On a palletizing robot this link keeps a bell crank upright while the arm swings. 300 a year, in a dusty hall.

Datum: the lower pin's axis and the link's middle plane.

- The upper pin is 1,200 mm away and parallel.
- Each pin carries two 32006 taper bearings, 55 mm outside, their cup backs 2 mm either side of the middle plane. Seals of 55 mm follow, out to 28 mm. The pins' lugs begin at 35 mm.
- A round motor cover of 206 mm radius reaches through the link's plane. Its centre moves round the lower pin at 385 mm, from 16° to 152° below the line between the pins.
- Between the pins a wall lies 26 mm from the middle plane.
- Load: 11 kN push or pull at the drives' peak.

With the arm fully forward the motor cover reaches 100 mm above the line between the pins, so a straight bar would hit it. The link bows away from it. Its inner edge, an arc of 356 mm radius with straight ends, passes the cover at 89 mm.

The bow costs bending. Its middle runs 265 mm off the line, where the section is 68 by 32 mm with rounded edges: 11,000 × 265 / 23,000 = 127 MPa, and 5 MPa of direct stress. Some way toward the eyes it is about the same. Ductile iron bears that, and a flat sand casting gives the curve without waste.

The 32 mm thickness leaves 10 mm to the wall. The eyes are 60 mm long to cover bearings and seals, and stay 5 mm off the lugs. A 4 mm rib between the seats backs the cups. Both eyes are bored in one clamping from each side.

CAD program (CadQuery, mm):

```python
"""Bowed link."""

import math
import cadquery as cq

DRAFT = 1.5  # on all sand patterns; the pattern maker's R6 fillets, where bosses meet walls, are left out
STOCK = 4  # machining stock on castings
PRESS = 0.05


def polar(radius, angle, about=(0, 0)):
    return (about[0] + radius * math.cos(math.radians(angle)), about[1] + radius * math.sin(math.radians(angle)))


def belt(circles, z, inset=0.0):
    """The outline round circles (x, y, r), anticlockwise; a negative r is a hollow."""
    runs = []
    for (x0, y0, r0), (x1, y1, r1) in zip(circles, circles[1:] + circles[:1]):
        side = math.degrees(math.atan2(y1 - y0, x1 - x0) - math.acos((r0 - r1) / math.hypot(x1 - x0, y1 - y0)))
        runs.append((polar(r0 - inset, side, (x0, y0)), polar(r1 - inset, side, (x1, y1))))
    outline = cq.Workplane("XY", origin=(0, 0, z)).moveTo(*runs[0][0])
    for (_, end), (following, _) in zip(runs, runs[1:] + runs[:1]):
        outline = outline.lineTo(*end).tangentArcPoint(following, relative=False)
    return outline.close().val()


def slab(circles, thick, edge):
    """An outline drafted both ways from the parting at z = 0, with rounded edges."""
    sections = []
    for z in (-thick / 2, 0, thick / 2):
        inset = abs(z) * math.tan(math.radians(DRAFT))
        if len(circles) > 1:
            sections.append(belt(circles, z, inset))
        else:
            x, y, r = circles[0]
            sections.append(cq.Wire.makeCircle(r - inset, cq.Vector(x, y, z), cq.Vector(0, 0, 1)))
    body = cq.Workplane(obj=cq.Solid.makeLoft(sections, True))
    return body.faces("|Z").edges().fillet(edge)


LOWER_ARM = 1200

BEARING_OUTSIDE = 55  # 32006
EYE_D, EYE_LONG, EYE_RIB = 88, 60, 4

ROD_ENDS = [(0, 0), (LOWER_ARM, 0)]
BOW = [(0, 0, 29), (440, -125, -356), (LOWER_ARM, 0, 28), (440, -70, 369)]

# the bow clears the shoulder when the arm lies forward
link = slab(BOW, 32, 7)
for at in ROD_ENDS:
    link = link.union(slab([(*at, EYE_D / 2)], EYE_LONG + 2 * STOCK, 6))

# faced ends of the eyes
for z in (EYE_LONG / 2, -EYE_LONG / 2 - STOCK):
    link = link.cut(
        cq.Workplane("XY", origin=(0, 0, z)).pushPoints(ROD_ENDS).circle((EYE_D + 4) / 2).extrude(STOCK)
    )

# bearing seats with 1 mm leads, either side of a rib
seat_r = (BEARING_OUTSIDE - PRESS) / 2
rib_r = (BEARING_OUTSIDE - 7) / 2
end, rib, lead = EYE_LONG / 2, EYE_RIB / 2, 1
eye = (
    cq.Workplane("XZ")
    .polyline(
        [
            (0, -end),
            (seat_r + lead, -end),
            (seat_r, -end + lead),
            (seat_r, -rib),
            (rib_r, -rib),
            (rib_r, rib),
            (seat_r, rib),
            (seat_r, end - lead),
            (seat_r + lead, end),
            (0, end),
        ]
    )
    .close()
    .revolve(360, (0, 0, 0), (0, 1, 0))
)
for x, y in ROD_ENDS:
    link = link.cut(eye.translate((x, y, 0)))

result = link
```
